Please design the link that earths the steel base of a home battery tower. It runs from the earth contact of the base's socket to a stud on the base. Datum: the contact's axis, with z = 0 on its lower end face.

- Contact: end face 10.9 mm across, M5 thread. The screw's washer and head stand 4.5 mm high.
- Stud: M5, pointing down at x = 36 from a plate whose underside is at z = 12. Its nut has a 10 mm washer.
- Between them, the socket's flange ends at x = 22, from z = 8.5 to 11.
- A live copper bar, insulated here, passes round the contact: its legs stand at y = ±10.7 and it crosses below at z = -12.
- The wall of a plastic cover stands at x = 48.

The tower's other earth leads are 6 mm² copper, and this link must not be the weakest. Dry space, -5 to +45 °C. We build 50,000 towers a year, with one link each.

Both ends are fixed points 36 mm apart and 12 mm different in height, so a stepped copper bar joins them without crimped lugs. It is stamped and bent from 12 x 1.5 mm strip in a progressive die, then tinned for the bolted joints.

- **Section:** at the 5.5 mm holes (12 - 5.5) x 1.5 = 9.75 mm² remains, more than the 6 mm² of the other earth leads.
- **Width:** 12 mm covers the 10.9 mm contact face and leaves 4.7 mm to each leg of the insulated live bar. Under the contact, strap and screw head take 1.5 + 4.5 = 6 mm, which leaves 6 mm to the bar below.
- **Step:** the upright part lies between x = 23.5 and 25, 1.5 mm clear of the socket's flange. The upper lap is flat from x = 27, and the nut's washer begins at x = 31.
- **Ends:** they run 8 mm past each hole. The upper one stops at x = 44, at least 4 mm short of the cover.

The part in CadQuery (millimetres):

```python
"""Earth strap. In the base, from the earth socket up to the stud in the socket plate.

z = 0 is the underside of the lower lap, 1.5 below the contact's end face.
"""

import cadquery as cq

CLEAR = {3: 3.4, 4: 4.5, 5: 5.5, 6: 6.6, 8: 9, 10: 11}  # clearance holes, ISO 273
WALL = 3
FLANGE_W = 44
SOCKET_TAIL = -15
BAR_W, BAR_T, BAR_R, BAR_END = 12, 1.5, 2, 8  # copper bars, the radius of their bends and corners, and how far they run past a hole
SOCKET_PLATE_T = WALL
STRAP_L = 36  # from the earth socket to the base's stud

length = STRAP_L
step_at = FLANGE_W / 2 + 2 * BAR_T
rise = -SOCKET_TAIL - SOCKET_PLATE_T
outer_r = BAR_R + BAR_T

bar = (
    cq.Workplane("XZ")
    .moveTo(-BAR_END, 0)
    .lineTo(step_at - outer_r, 0)
    .tangentArcPoint((step_at, outer_r), relative=False)
    .lineTo(step_at, rise - BAR_R)
    .tangentArcPoint((step_at + BAR_R, rise), relative=False)
    .lineTo(length + BAR_END, rise)
    .lineTo(length + BAR_END, rise + BAR_T)
    .lineTo(step_at + BAR_R, rise + BAR_T)
    .tangentArcPoint((step_at - BAR_T, rise - BAR_R), relative=False)
    .lineTo(step_at - BAR_T, outer_r)
    .tangentArcPoint((step_at - outer_r, BAR_T), relative=False)
    .lineTo(-BAR_END, BAR_T)
    .close()
    .extrude(BAR_W / 2, both=True)
)

# the corners of the bar's two ends
bar = bar.faces("<X or >X").edges("|Z").fillet(BAR_R)

holes = (
    cq.Workplane("XY")
    .pushPoints([(0, 0), (length, 0)])
    .circle(CLEAR[5] / 2)
    .extrude(2 * rise, both=True)
)

result = bar.cut(holes)
```
